Stator iron for a three-phase, two-pole motor that drives a vacuum pump at 54,000 rpm, so the field alternates at 900 Hz. The output is 150 W at most, and 200 motors are built a year.

On the motor's axis, a magnet 18 mm long turns inside a sleeve of 22 mm diameter; leave at least 0.8 mm of air round it. Allow for a peak field of 0.6 T at the bore. The core is bonded into a housing bore of 54 mm and stands on a ledge whose inside diameter is 51 mm. The winding's ends need to pass that ledge with room to spare. Wire is laid in by hand from the bore, over 0.25 mm slot paper. Heat leaves through the housing. The room is at rough vacuum.

At 900 Hz thick iron would heat itself, so I use 0.2 mm electrical steel, laser-cut and bonded into a stack 18 mm long, the magnet's length. At 200 a year a stamping die isn't worth its price.

The bore is 24 mm, for 1 mm of air round the sleeve. The outside is 53.8 mm, which leaves 0.1 mm a side for adhesive.

Twelve slots give two per pole and phase. The teeth are 3 mm wide at a pitch of 6.3 mm in the bore, so they carry 2.1 times the gap's field, or about 1.3 T. The ring behind the slots is 6.4 mm thick and carries half a pole's flux, about 1.1 T. Neither saturates.

The slots reach from 13.5 to 20.5 mm radius, well inside the ledge, so the end turns can pass it. Each opens to the bore through a 1.6 mm mouth, wide enough to feed thin strands one by one. The mouths are cut from 11.5 mm outward, so that they run clear into the bore. Cuts that started flat at 12 mm from the axis, where the bore is round, would leave two steel slivers, up to 0.03 mm thick, that meet in the middle of each mouth.

CAD program (build123d, mm):

```python
"""Motor core."""

from build123d import *

CORE_H = 18
CORE_R = 27
CORE_BORE_R = 12
GLUE_GAP = 0.1
SLOTS = 12
SLOT_R = 13.5
SLOT_FLOOR_R = 20.5
TOOTH_W = 3
SLOT_MOUTH = 1.6
MOUTH_START = 11.5  # inside the bore, so that no sliver closes the mouth


def slot_sketch(inset):
    with BuildSketch(mode=Mode.PRIVATE) as slots:
        Circle(SLOT_FLOOR_R - inset)
        Circle(SLOT_R + inset, mode=Mode.SUBTRACT)
        with PolarLocations(SLOT_R, SLOTS, 180 / SLOTS):
            Rectangle(2 * SLOT_R, TOOTH_W + 2 * inset, mode=Mode.SUBTRACT)
    return slots.sketch


with BuildPart() as core:
    with BuildSketch():
        Circle(CORE_R - GLUE_GAP)
        Circle(CORE_BORE_R, mode=Mode.SUBTRACT)
        add(slot_sketch(0), mode=Mode.SUBTRACT)
        with PolarLocations(SLOT_R, SLOTS):
            Rectangle(2 * (SLOT_R - MOUTH_START), SLOT_MOUTH, mode=Mode.SUBTRACT)
    extrude(amount=CORE_H)

result = core.part
```
